On a glass door, a latch knob must turn freely while the fastening beneath it stays tight. The fastening is a 10 mm stud through the pane, whose tapped M5 end (the datum) stands 1.5 mm in front of the glass; round it lies a soft pad, 22 mm across and 1.9 mm thick, to be squeezed to 1.5. The knob's hub is 4 mm thick with a 10.3 mm bore, its back must run 2 mm in front of the datum, and a bowed washer that works at 0.5 mm height presses on it from under a 20 mm magnet, held by an M5 screw. The latch pushes the knob back with up to 20 N, 40 mm off its axis. Humid air, 180 °C when sterilised, 2,500 a year.

The screw has to be tight and the knob loose, so the clamping force must pass the knob by. The bush does this as a solid path: magnet, bush, stud.

A flange of 22 × 2 mm lands on the stud's end, presses the whole pad to its set thickness and puts the knob's back where it belongs. It is also the knob's thrust face, so plastic never rubs on glass. The latch's push falls 29 mm outside its 11 mm radius, so the knob tips over the flange's edge until the far side of its hub bears, through the washer, on the magnet with about 28 N. The 0.5 mm gap there lets the latch end go back by 0.7 mm at most, of the 3.5 mm to the glass.

The journal is 10 mm in diameter, 0.3 less than the knob's bore. Its length of 4.5 mm is the hub's 4 plus the 0.5 that the washer needs, so the washer's load is set by the part and not by the fitter. The bore is 5.5 mm for the M5 screw.

It is turned from stainless 304 bar, which stands the damp and the heat.

The part in CadQuery (millimetres):

```python
"""Knob bush. z points away from the glass; z = 0 is the flange's front, where the knob's back runs, and the stud's end (the datum) is at z = -2."""

import cadquery as cq

STUD_D = 10
STUD_HEAD = (22, 6)
KNOB_T = 4
KNOB_FLANGE = 2
KNOB_JOURNAL = KNOB_T + 0.5
BORE = 5.5

result = (
    cq.Workplane("XY", origin=(0, 0, -KNOB_FLANGE))
    .circle(STUD_HEAD[0] / 2)
    .circle(BORE / 2)
    .extrude(KNOB_FLANGE)
    .union(
        cq.Workplane("XY")
        .circle(STUD_D / 2)
        .circle(BORE / 2)
        .extrude(KNOB_JOURNAL)
    )
)
```
